To tension a robot's track belt, an M6 hexagon screw pulls the outer end of the idler's axle to the rear. This lug is what the screw pulls against.

Datum: the track plate's outer face, at the height of the axle. The axle's end is 13.6 across, stands 15 mm out of the plate and has an M6 cross thread 7.5 mm off it. Its rearmost place is 24 mm ahead of two M4 threads in the plate, which lie 10 mm above and 10 below the axle's height. A lock nut, 3 mm thick, goes on the screw in front of the lug.

The pull is 265 N at the drive's peak. Outdoors, often wet. 400 a year.

This is a small block with three holes, so it is sawn from 15 × 10 flat bar in 6061-T6, 30 long, then drilled and tumbled.

It stands 15 off the plate, which puts its 6.6 mm hole at mid-depth, 7.5 out, in line with the axle's thread. Two 4.5 mm holes, 20 apart, run through the full 15. They pass 4.4 mm clear of the screw's hole and leave 2.7 at each end.

The pull tries to tip the block about its edge: 265 N × 7.5 / 5 = 400 N, shared by two M4 screws, which is light. At 10 thick, its front face stays 12 from the surface of the rearmost axle, so the 3 mm lock nut has room.

CAD program (CadQuery, mm):

```python
"""Tension lug.

Origin: the middle of the block, 7.5 off the plate's outer face. x runs square to the plate, y forward, z up.
"""

import cadquery as cq

CLEAR = {3: 3.4, 4: 4.5, 5: 5.5, 6: 6.6, 8: 9}
LUG_SIZE = (15, 10, 30)
LUG_PITCH = 20
SIDES = (-1, 1)

out, thick, _ = LUG_SIZE
lug = (
    cq.Workplane("XY")
    .box(*LUG_SIZE)
    .cut(
        cq.Workplane("YZ")
        .pushPoints([(0, s * LUG_PITCH / 2) for s in SIDES])
        .circle(CLEAR[4] / 2)
        .extrude(out / 2, both=True)
    )
    .cut(cq.Workplane("XZ").circle(CLEAR[6] / 2).extrude(thick / 2, both=True))
)

result = lug
```
